Two cables, 24 and 18 mm thick, pass side by side through the hollow axis of a robot's base and twist there as it swings up to 170° each way, so each mouth of the passage needs a smooth lining, 400 a year in all. The seat at each mouth is a metal bore of 53 mm, at least 20 mm deep, with a groove of 54 mm diameter that starts 15.5 mm below the mouth and is at least 4 mm wide. The lining is pushed in from outside by hand tools, and must stay in from −10 to 60 °C, dry and in dust.

The cables need 24 + 18 = 42 mm, so the bore is 47 mm and the wall 3 mm. Acetal slides well against cable jackets without grease and turns cleanly from rod. At the mouth the bore flares out on an 8 mm radius to a 65 mm collar, so a cable that leans over never meets an edge.

The body is 53.1 mm in diameter, a 0.1 mm press fit. Cold takes that away: acetal shrinks about 0.0001 per kelvin more than metal, so 30 K of cooling loses 53 × 0.0001 × 30 = 0.16 mm. A bead that stands 0.4 mm over the seat therefore snaps into the groove, with its square shoulder 16 mm from the collar, 0.5 mm past the groove's edge. A taper in front of the bead leads it in. The body ends at 19 mm, inside the seat.

The part in build123d (millimetres):

```python
"""Swing bush."""

import math
from build123d import *

LEAD, SHORT_LEAD = 1, 0.5  # chamfer at the bore's inner end; width of the bead's land, and by how much the nose is under the body's radius
J1_BUSH = 53
BUSH_L, BUSH_WALL, BUSH_FLARE, BUSH_PRESS = 19, 3, 8, 0.1
BUSH_BEAD = (0.4, 16)


def sketch(plane, points):
    """A face inside the corners (x, y) or (x, y, radius)."""
    points = [p for k, p in enumerate(points) if p[:2] != points[k - 1][:2]]
    if sum(a[0] * b[1] - a[1] * b[0] for a, b in zip(points, [*points[1:], points[0]])) < 0:
        points = points[::-1]
    spots, edges, turns = [Vector(p[0], p[1]) for p in points], [], []
    for k, here in enumerate(spots):
        r = points[k][2] if len(points[k]) > 2 else 0
        back, on = (spots[k - 1] - here).normalized(), (spots[(k + 1) % len(spots)] - here).normalized()
        half = math.radians(back.get_angle(on)) / 2
        turns.append((here + back * (r / math.tan(half)), here + (back + on).normalized() * (r / math.sin(half) - r), here + on * (r / math.tan(half))) if r else (here, None, here))
    for k, (start, middle, end) in enumerate(turns):
        if (start - turns[k - 1][2]).length > 1e-5:
            edges.append(Edge.make_line(turns[k - 1][2], start))
        if middle is not None:
            edges.append(Edge.make_three_point_arc(start, middle, end))
    face = Face(Wire(edges))
    return plane * (face if face.normal_at().Z > 0 else -face)


def spun(profile, plane=Plane.XY):
    """The solid that the corners (radius, height) sweep about the plane's normal."""
    return plane * Solid.revolve(sketch(Plane.XZ, profile), 360, Axis.Z)


def bores(holes):
    """What the holes take away: threads at their major diameter, and the point of a 118 degree drill."""
    cuts = []
    for h in holes:
        mouth = [(h.tap / 2, 0), (h.tap / 2, h.thread), (h.d / 2, h.thread)] if h.tap else [(h.d / 2, 0)]
        cuts.append(spun([(0, 0), *mouth, (h.d / 2, h.depth - 0.3 * h.d), (0, h.depth)], Plane(h.at, z_dir=h.along)))
    return cuts


def bush_profile(seat):
    """Its collar stands on z = 0, and its bore flares out to the face."""
    r, bore = (seat + BUSH_PRESS) / 2, seat / 2 - BUSH_WALL
    rim = bore + BUSH_FLARE + 1
    bead = [(seat / 2 + BUSH_BEAD[0], -BUSH_BEAD[1] - SHORT_LEAD), (seat / 2 + BUSH_BEAD[0], -BUSH_BEAD[1]), (r, -BUSH_BEAD[1])]
    return [(bore + LEAD, -BUSH_L), (r - SHORT_LEAD, -BUSH_L), *bead, (r, 0), (rim, 0), (rim, BUSH_FLARE), (bore, BUSH_FLARE, BUSH_FLARE), (bore, LEAD - BUSH_L)]


profile = bush_profile(J1_BUSH)
holes = ()

with BuildPart() as piece:
    revolve(sketch(Plane.XZ, profile), Axis.Z)
    if holes:
        add(bores(holes), mode=Mode.SUBTRACT)

result = piece.part
```
